A drone's rear circuit board hangs under a flat plate, and this cover must seal it to IP67 against spray and hosing, carry it, and shed a few watts. From the plate's face and the board's centre: the board is 210 × 76 mm, its far face 7.6 mm from the plate, with holes for M3 screws at (±98, 32), (±80, −32) and (2, −32). Sockets soldered to it have a shoulder 12 mm above that face, where they seal, and threaded necks: 23 mm at (0, 20); 17 mm at (±29, 22); 14 mm at (±53, 26), (±76, 26) and (±73, 0); 10 mm at (±96, 12), (±96, −7) and (±96, −26). The plate has M3 threads at (±116, ±26). A 3 mm foam gasket should be squeezed to 2 mm. 1,500 a year.

Heat, screening and firm seats for fifteen sockets all point to metal. Die casting in A380 gives the thin walls, posts and fins in one shot, with only five threads left to tap and the socket holes to mill.

The sockets' shoulders fix the depth: the roof's inner face lies 19.6 mm from the plate. Five posts, 12 mm long, reach down from it to the board's face, so board and sockets are located by the same casting. The roof is 2.5 mm thick, and each hole is 0.2 mm larger than its neck. Cast to that size, the holes would be too tight: over the 192 mm between the outer sockets a good die casting holds about ±0.2 mm, which uses up all the play at both ends. So the fifteen holes are cast 1 mm smaller, widening outward, then milled straight to size from inside, in the setup that taps the posts. Milling takes about 0.03 mm of the 0.1 mm of play a side, so the board's designer is asked to have the sockets soldered in a jig that holds them within 0.05 mm of their places.

The side walls are 3 mm thick and end 2 mm from the plate. Four ears outside them run on down to the plate itself. They touch when the gasket has been squeezed from 3 to 2 mm, so nobody can crush it. The ears stand outside the gasket, so their screws don't pierce the seal.

Nineteen fins, 7 mm high, use the roof area that the sockets leave free. All walls have draft, 2.3° on the main ones.

The model, in CadQuery:

```python
"""Rear cover, drawn roof up: z = 0 is the plate's face, and z runs away from the plate, which is downward on the drone. x and y are as seen from the sockets' side."""

from math import radians, tan
import cadquery as cq

SIDES = (1, -1)
WALL = 2.5  # thickness of the roof
GASKET_GAP = 2
PITCH = {3: 0.5}  # ISO metric coarse
TAP_DRILL = {3: 2.5}
CLEAR = {3: 3.4}
BOARD_T = 1.6
BOARD_RISE, PART_ROOM, LID_GAP, LID_WALL, LID_EAR, EAR_HIGH = 6, 12, 1.5, 3, 11, 7  # each board hangs in a sealed lid
LID_INSIDE = BOARD_RISE + BOARD_T + PART_ROOM
REAR_BOARD = (210, 76)
REAR_POSTS = [(-98, 32), (98, 32), (-80, -32), (2, -32), (80, -32)]
REAR_EARS = [(s * (REAR_BOARD[0] / 2 + LID_EAR), y) for s in SIDES for y in (-26, 26)]
SHELLS = {"M8": 10, "M12": 14, "M17": 17, "M23": 23}  # panel thread
HAND = {1: "right", -1: "left"}
REAR_SOCKETS = {
    "supply": ("M23", (0, 20)),
    "power": ("M12", (53, 26)),
    "signal": ("M12", (-53, 26)),
    "battery": ("M8", (96, -7)),
    "terrain": ("M8", (-96, -7)),
}
for s, front, rear in ((1, 1, 4), (-1, 2, 3)):
    side = HAND[s]
    REAR_SOCKETS |= {
        f"{side} cell": ("M8", (s * 96, 12)),
        f"{side} tail": ("M8", (s * 96, -26)),
        f"spray {rear}": ("M17", (s * 29, 22)),
        f"arm {front}": ("M12", (s * 76, 26)),
        f"arm {rear}": ("M12", (s * 73, 0)),
    }


def slope(angle):
    return tan(radians(angle))


def level(z):
    return cq.Workplane("XY", origin=(0, 0, z))


def rods(spots, z, along, d, length, draft):
    """Round bosses or pockets, which narrow by their draft."""
    cone = cq.Solid.makeCone(d / 2, d / 2 - length * slope(draft), length, dir=cq.Vector(0, 0, along))
    return level(z).pushPoints(spots).eachpoint(lambda loc: cone.moved(loc), True)


def drafted(size, margin, height, draft, corner):
    """A rounded rectangle raised from the gasket's level, its sides leaning in by the draft."""
    length, width = (u + 2 * margin for u in size)
    shift = height * slope(draft)
    foot = cq.Sketch().rect(length, width).vertices().fillet(corner)
    far = cq.Sketch().rect(length - 2 * shift, width - 2 * shift).vertices().fillet(corner - shift)
    return level(GASKET_GAP).placeSketch(foot, far.moved(cq.Location(cq.Vector(0, 0, height)))).loft(ruled=True)


def lid_casting(size, posts, ears):
    """Finned lid in which a board hangs; its sockets stand through the top, and its ears bottom when the gasket is squeezed"""
    top = LID_INSIDE + WALL
    ribs = (
        level(GASKET_GAP)
        .pushPoints([(x - LID_EAR / 2 if x > 0 else x + LID_EAR / 2, y) for x, y in ears])
        .rect(LID_EAR, 6.5)
        .extrude(EAR_HIGH - GASKET_GAP, taper=2.5)
    )
    fins = (
        level(top)
        .pushPoints([(x, -26) for x in range(-72, 73, 8)])
        .rect(2.6, 20)
        .extrude(7, taper=3)
    )
    return (
        drafted(size, LID_GAP + LID_WALL, top - GASKET_GAP, 2.3, 6)
        .union(ribs)
        .union(rods(ears, GASKET_GAP, 1, 8, EAR_HIGH - GASKET_GAP, 2.5))
        .union(rods(ears, GASKET_GAP, -1, 8, GASKET_GAP, 2.5))
        .cut(rods(ears, EAR_HIGH, -1, CLEAR[3], EAR_HIGH, -3.6))
        .cut(drafted(size, LID_GAP, LID_INSIDE - GASKET_GAP, 2.3, 3))
        .union(rods(posts, LID_INSIDE - PART_ROOM, 1, 6.5, PART_ROOM, -2.8))
        .union(fins)
    )


def tapped(size, thread):
    """A tapped hole; a twist drill leaves its 118 degree point."""
    r, depth = TAP_DRILL[size] / 2, thread + 2 * PITCH[size]
    return (
        cq.Workplane("XZ")
        .polyline([(0, 0), (size / 2, 0), (size / 2, thread), (r, thread), (r, depth), (0, depth + 0.6 * r)])
        .close()
        .revolve(360, (0, 0, 0), (0, 1, 0))
    )


piece = lid_casting(REAR_BOARD, REAR_POSTS, REAR_EARS)

for x, y in REAR_POSTS:
    piece = piece.cut(tapped(3, 7).translate((x, y, LID_INSIDE - PART_ROOM)))

# The sockets' holes, milled to size from inside in the setup that taps the posts.
for shell, spot in REAR_SOCKETS.values():
    piece = piece.cut(level(LID_INSIDE).pushPoints([spot]).circle((SHELLS[shell] + 0.2) / 2).extrude(WALL + 1))

result = piece
```
